- Carries a delivery robot's electronics, about 2 kg, above the battery. A dealer draws it out rearward as one unit.
- Datum: the plate's underside above the drive axle; x rearward.
- In front, a stop at x -119 to -117 has two slots, 32 x 4 mm, centred at y ±40, z 1.5.
- At the rear, two posts end at z 0, at (232, ±92), with M6 threads. The rear opening is at x 254.
- Two roofs at z -36 reach from x -156 to 82; between y ±112 and ±144 they are free.
- M4 units: 75 x 75 mm about (-50, 0); 70 x 120 about (115, -40); pairs 28 mm apart across at (200, -45), (205, 45), (15, -95) and (198, ±92).
- Boards on standoffs: 100 x 66 about (118, 79); 70 x 42 about (0, 90).
- Battery straps reach up to z -3.5.
- Computer and motor driver give off heat through their bases. 300 a year.

A drawer needs something to slide on, something that holds its far end, and screws only at the near end. One folded sheet gives all three.

The sides fold down 36 mm into runners that slide on the two roofs, at y 132 to 135. They end at x 90, just past the roofs. In front, two tongues, 30 mm wide and 12 long, enter the stop's slots and hold that end down without screws. At the rear, two ears lie on the posts, with 7.5 mm holes for M6 thumb screws.

The sheet is 3 mm aluminium 5052, laser-cut. It spreads the heat of computer and motor driver, and stays bare for that reason. The flat underside passes 3.5 mm over the battery straps, so units are fixed by screws with low heads. These still stand 2.2 mm below it, and three of them, two at y -100 and one at y -81, would catch on the post at y -92. So the drawer is drawn back 60 mm, which frees the tongues, then lifted 3 mm and drawn out over the posts; it goes in the same way. Eighteen 4.5 mm holes take the units' screws, and eight of 4.2 mm take pressed-in standoffs.

CAD program (CadQuery, mm):

```python
"""Upper plate. A drawer for the electronics: its runners slide on the wheel housings, its tongues go into the battery stop, and its ears lie on the posts."""

import cadquery as cq

SHELL_Z = 105
FLOOR_T = 5
FLOOR_TOP = SHELL_Z + FLOOR_T
WELL_T = 3
WELL_H = 48
ROOF_Z = FLOOR_TOP + WELL_H + WELL_T
UPPER_Z, UPPER_T, UPPER_X, UPPER_W = 197, 3, (-115, 232), 240
RUNNER_Y = 135
RUNNER_END = 90
TONGUE = (12, 30)
TONGUE_Y = 40
EAR = 12
EAR_Y = 70
POSTS = [(232, -92), (232, 92)]
COMPUTER_AT = (-50, 0)
COMPUTER_PITCH = (75, 75)
DRIVER_AT = (115, -40)
DRIVER_PITCH = (70, 120)
CONTACTOR_AT = (200, -45)
BUS_AT = (205, 45)
SMALL_PITCH = (0, 28)
RELAY_AT = (15, -95)
LOOM_X = 198
LOOM_Y = 92
POWER_AT = (118, 79)
POWER_PITCH = (100, 66)
CONTROL_AT = (0, 90)
CONTROL_PITCH = (70, 42)
CLEAR = {3: 3.4, 4: 4.5, 5: 5.5, 6: 6.6}
WIDE = {4: 5, 5: 6.5, 6: 7.5}  # where the pattern spans welds or folds
STANDOFF_D = 4.2
SIDES = (-1, 1)


def grid(centre, pitch):
    """The corners of a rectangle of holes, or the two ends of a row."""
    return sorted({(centre[0] + i * pitch[0] / 2, centre[1] + j * pitch[1] / 2) for i in SIDES for j in SIDES})


LOOMS = grid((LOOM_X, 0), (0, 2 * LOOM_Y))
UNIT_HOLES = [*grid(COMPUTER_AT, COMPUTER_PITCH), *grid(DRIVER_AT, DRIVER_PITCH), *[hole for at in (CONTACTOR_AT, BUS_AT, RELAY_AT, *LOOMS) for hole in grid(at, SMALL_PITCH)]]
BOARD_HOLES = [*grid(POWER_AT, POWER_PITCH), *grid(CONTROL_AT, CONTROL_PITCH)]

(front, rear), y, drop = UPPER_X, UPPER_W / 2, UPPER_Z - ROOF_Z
# a third number rounds that corner
tongue = [(front, TONGUE_Y - TONGUE[1] / 2), (front - TONGUE[0], TONGUE_Y - TONGUE[1] / 2, 6), (front - TONGUE[0], TONGUE_Y + TONGUE[1] / 2, 6), (front, TONGUE_Y + TONGUE[1] / 2)]
half = [*tongue, (front, y), (rear + EAR, y, 10), (rear + EAR, EAR_Y, 5), (rear, EAR_Y, 3)]
inside = RUNNER_Y - UPPER_T

points = [corner[:2] for corner in half]
plate = cq.Workplane("XY").polyline(points + [(px, -py) for px, py in points[::-1]]).close().extrude(UPPER_T)
for px, py, *radius in half:
    if radius:
        for side in SIDES:
            corner = cq.selectors.NearestToPointSelector((px, side * py, UPPER_T / 2))
            plate = plate.edges("|Z").edges(corner).fillet(radius[0])

# the runners, folded down from the sheet
section = cq.Workplane("YZ", origin=(front, 0, 0))
runners = (
    section.center(0, (UPPER_T - drop) / 2)
    .rect(2 * RUNNER_Y, drop + UPPER_T)
    .extrude(RUNNER_END - front)
    .edges("|X and >Z")
    .fillet(2 * UPPER_T)
)
hollow = (
    section.center(0, -drop / 2)
    .rect(2 * inside, drop)
    .extrude(RUNNER_END - front)
    .edges("|X and >Z")
    .fillet(UPPER_T)
)
plate = plate.union(runners.cut(hollow))

for d, holes in ((WIDE[6], POSTS), (CLEAR[4], UNIT_HOLES), (STANDOFF_D, BOARD_HOLES)):
    plate = plate.cut(cq.Workplane("XY").pushPoints(holes).circle(d / 2).extrude(UPPER_T))

result = plate
```
